An earthed wall is to divide the live room of a 15 kV outdoor switchgear cabinet from the cable space where fuses are changed; each cabinet has one, so 300 a year. Measured from its middle, its live face and the concrete pad, with left as seen from the doors, it is welded between the cabinet's sides at x ±897, stands on their flanges at z 6, and takes four M8 roof studs 42 mm toward the doors at z 1137 and four M6 floor bolts at z 21.5, all at x ±265 and ±785. Six fuse panels, 170 mm wide from z 195 to 1075, hinge outward at their feet at x ±135, ±395 and ±655; each swings a fuse and a 12 mm rod, 62 mm left of centre at z 217, through the wall, latches behind an edge at z 1045, and has a shutter held by 4 mm rivets 115 mm left of centre at z 297, 627 and 957, while brackets for the hinges are welded on below the panels, and those for barriers and parked elbows between and beside them.

Six fuses must swing through this wall, yet it still has to tie the cabinet's sides together. I cut it by laser from 3 mm S235 and fold all four edges 55 mm toward the doors. The flanges stiffen a sheet that is one third openings, leave the live face flat, and put the roof's nuts where a hand reaches them from the cable space. The corners stay open, as a simple fold leaves them.

Each opening is 140 x 840 mm. The rod's outer side passes 68 mm from the centre line, so a half width of 70 mm clears it by 2 mm. The lower edge, at z 205, is 6 mm below the rod, and the upper edge is the latch's catch at z 1045. The panel laps the opening by 15 mm at each side, 10 mm below and 30 mm above.

Strips 120 mm wide remain between openings, and 130 mm in the middle. With the two end strips, they carry the shutters' rivets and the brackets for barriers and parked elbows.

The part in build123d (millimetres):

```python
"""Fuse wall."""

from build123d import *

WIDTH = 1800
HEIGHT = 1143
SHEET, BEND = 3, 3  # 11 gauge and its inside radius
CORNER_GAP = 0.5
GASKET = 3
CLEARANCE = {4: 4.2, 6: 6.6, 8: 9, 10: 11, 12: 13.5, 16: 17}  # holes by bolt or rivet
EAVES = HEIGHT - SHEET
ROOF_STUD_HOLE = 10
WALL_FLANGE = 55
WALL_TOP = EAVES - SHEET
PITCH, BAY_X = 260, 395
POLES = (BAY_X - PITCH, BAY_X, BAY_X + PITCH)
POLE_XS = sorted(side * x for side in (-1, 1) for x in POLES)
FIXING_XS = [side * (x + PITCH / 2) for side in (-1, 1) for x in POLES[::2]]  # roof studs and floor bolts
WALL_STUD_Y = 42
FLOOR_BOLT_Z = 21.5
PIVOT_Z = 195
OPENING_W, OPENING_LOW, OPENING_TOP = 140, 10, 850
SHUTTER_X = -95
SHUTTER_HINGE_Z = 432
WALL_RIVETS, SHUTTER_RIVETS = ([(u, v) for v in (-330, 0, 330)] for u in (-20, 32))
PLANES = {"x": Plane.YZ, "y": Plane.XZ, "z": Plane.XY}
X, Y, Z = Vector(1, 0, 0), Vector(0, 1, 0), Vector(0, 0, 1)
WAYS = {"x": X, "y": Y, "z": Z}


def boss(sketch, along, start, end, mode=Mode.ADD):
    """Extrudes a sketch along an axis. It is drawn in (y, z) for x, (x, z) for y and (x, y) for z."""
    extrude(Pos(WAYS[along] * min(start, end)) * (PLANES[along] * sketch), amount=abs(end - start), dir=WAYS[along], mode=mode)


def cut(sketch, along, start, end):
    boss(sketch, along, start, end, Mode.SUBTRACT)


def rounds(diameter, *centres):
    with BuildSketch() as sketch:
        with Locations(*(centres or [(0, 0)])):
            Circle(diameter / 2)
    return sketch.sketch


def rect(width, height, *centres, r=0):
    with BuildSketch() as sketch:
        with Locations(*(centres or [(0, 0)])):
            RectangleRounded(width, height, r) if r else Rectangle(width, height)
    return sketch.sketch


def folded(*line, t=SHEET, r=BEND):
    """The section of a folded strip about its centre line, with inside radius r."""
    with BuildSketch() as sketch:
        with BuildLine():
            FilletPolyline(*line, radius=r + t / 2)
        trace(line_width=t)
    return sketch.sketch


def pan(width, height, depth, t=SHEET, z=0, closed=True):
    """A sheet with four flanges toward +y; its outer face is y = 0. Closed corners overlap and are left a hair open."""
    w, h, bend = width / 2, height / 2, 2 * t
    boss(folded((t / 2 - w, depth), (t / 2 - w, t / 2), (w - t / 2, t / 2), (w - t / 2, depth), t=t, r=t), "z", z - h + bend, z + h - bend)
    boss(folded((depth, z - h + t / 2), (t / 2, z - h + t / 2), (t / 2, z + h - t / 2), (depth, z + h - t / 2), t=t, r=t), "x", bend - w, w - bend)
    if closed:
        boss(rect(t, height, (t / 2 - w, z), (w - t / 2, z)), "y", bend, depth)
        boss(rect(width - 2 * (t + CORNER_GAP), t, (0, z - h + t / 2), (0, z + h - t / 2)), "y", bend, depth)


def equipment_wall():
    """y = 0 is the live side; the flanges point to the doors."""
    low, top = GASKET + SHEET, WALL_TOP
    pan(WIDTH - 2 * SHEET, top - low, WALL_FLANGE, z=(top + low) / 2, closed=False)
    cut(rounds(ROOF_STUD_HOLE, *[(x, WALL_STUD_Y) for x in FIXING_XS]), "z", top - SHEET, top)
    cut(rounds(CLEARANCE[6], *[(x, FLOOR_BOLT_Z) for x in FIXING_XS]), "y", 0, SHEET)


with BuildPart() as piece:
    equipment_wall()
    cut(rect(OPENING_W, OPENING_TOP - OPENING_LOW, *[(x, PIVOT_Z + (OPENING_TOP + OPENING_LOW) / 2) for x in POLE_XS], r=3), "y", 0, SHEET)
    cut(rounds(CLEARANCE[4], *[(x - SHUTTER_X - u, PIVOT_Z + SHUTTER_HINGE_Z + v) for x in POLE_XS for u, v in WALL_RIVETS]), "y", 0, SHEET)

result = piece.part
```
